Please design the head of a hydraulic ram. It closes the oil reservoir, guides the rod and stops the piston at full stroke.

Datum: the reservoir's upper end face, z up.
- Reservoir: tube, 70 mm outside, 68 mm bore, with a 2 mm lead-in at the mouth. The head must press it down onto its gasket, at 200 Nm.
- Pressure tube inside it: 40 mm bore, M50 x 1.5 outside over its last 22 mm, ending at z = 4.
- Rod: 35 mm, chromed. It needs a 3 mm O-ring, a split guide ring 35 x 38 x 6 and a wiper 35 x 41.
- Piston: its top face must stop at z = 6.

The piston can hit the stop with 67 kN. The reservoir is not under pressure. Dust and grit settle on the rod. 2,000 a year.

Thread, bore and seal grooves must run true to each other, so this is a turned part in C45, with those features cut in one chucking. The hexagon is milled and the piece blackened.

A 70 mm flange sits on the reservoir. The inner roof is at z = 6, 2 mm above the pressure tube's end, so tightening clamps the reservoir and not the tube. That roof also stops the piston. It is 10 mm thick under the flange's top, and 67 kN shears it with 67,000 / (π x 50.5 x 10) = 42 MPa.

The skirt reaches 16 mm into the reservoir and gives 18 mm of thread. Its groove, 64 mm at the root, squeezes a 2.5 mm O-ring by 0.5 mm in the 68 mm bore.

Above, a 46 mm hexagon takes the spanner and houses, from below, the O-ring, the guide ring and, at the mouth, the wiper. The bore is 35.2 mm, so the guide ring and not the steel touches the rod.

The part in FreeCAD (millimetres):

```python
"""Top nut. Screws onto the pressure tube, clamps the reservoir on its gasket, guides the rod and stops the piston."""

import math

import FreeCAD as App
import Part
from FreeCAD import Vector

BARREL_D = 50  # the ram's pressure tube: hydraulic cylinder tube, sold honed to H8
TANK_D, TANK_WALL = 70, 1
ROD_D = 35
RELIEF_W = 4
NUT_SKIRT, NUT_ROOF, NUT_CAP, NUT_H, NUT_AF = 16, 6, 16, 52, 46
NUT_BORE = ROD_D + 0.2
NUT_SEAL, ROD_GUIDE, ROD_SEAL = (64, -9, 3.3), (38, 37, 6.2), (40, 28, 4)  # grooves: diameter, start, width
WIPER, WIPER_MOUTH = (41, 46, 3.2), 38.5
TANK_BORE = TANK_D - 2 * TANK_WALL


def turned(*profile):
    """A solid of revolution about z, from (diameter, z) corners in rising order."""
    points = [(0, profile[0][1]), *[(d / 2, z) for d, z in profile], (0, profile[-1][1])]
    wire = Part.makePolygon([Vector(x, 0, z) for x, z in points + points[:1]])
    return Part.Face(wire).revolve(Vector(0, 0, 0), Vector(0, 0, 1), 360)


def ring(bore, outer, length, z=0):
    base = Vector(0, 0, z)
    return Part.makeCylinder(outer / 2, length, base).cut(Part.makeCylinder(bore / 2, length, base))


def groove(seal, outer):
    d, start, width = seal
    return ring(min(d, outer), max(d, outer), width, start)


skirt = TANK_BORE - 0.7
body = turned(
    (skirt - 2, -NUT_SKIRT),
    (skirt, 2 - NUT_SKIRT),
    (skirt, 0),
    (TANK_D, 0),
    (TANK_D, NUT_CAP - 4),
    (TANK_D - 8, NUT_CAP),
)
corner_r = NUT_AF / math.cos(math.pi / 6) / 2
corners = [
    Vector(corner_r * math.cos(i * math.pi / 3), corner_r * math.sin(i * math.pi / 3), NUT_CAP)
    for i in range(6)
]
hexagon = Part.Face(Part.makePolygon(corners + corners[:1])).extrude(Vector(0, 0, NUT_H - NUT_CAP))
socket = turned(
    (BARREL_D, -NUT_SKIRT),
    (BARREL_D, NUT_ROOF - RELIEF_W),
    (BARREL_D + 0.5, NUT_ROOF - RELIEF_W),
    (BARREL_D + 0.5, NUT_ROOF),
)
bore = Part.makeCylinder(NUT_BORE / 2, NUT_SKIRT + NUT_H, Vector(0, 0, -NUT_SKIRT))

result = body.fuse(hexagon).cut(bore).cut(socket).cut(groove(NUT_SEAL, TANK_D))
for seal in (ROD_GUIDE, ROD_SEAL, WIPER, (WIPER_MOUTH, WIPER[1], NUT_H - WIPER[1])):
    result = result.cut(groove(seal, ROD_D))
result = result.removeSplitter()
Part.show(result)
```
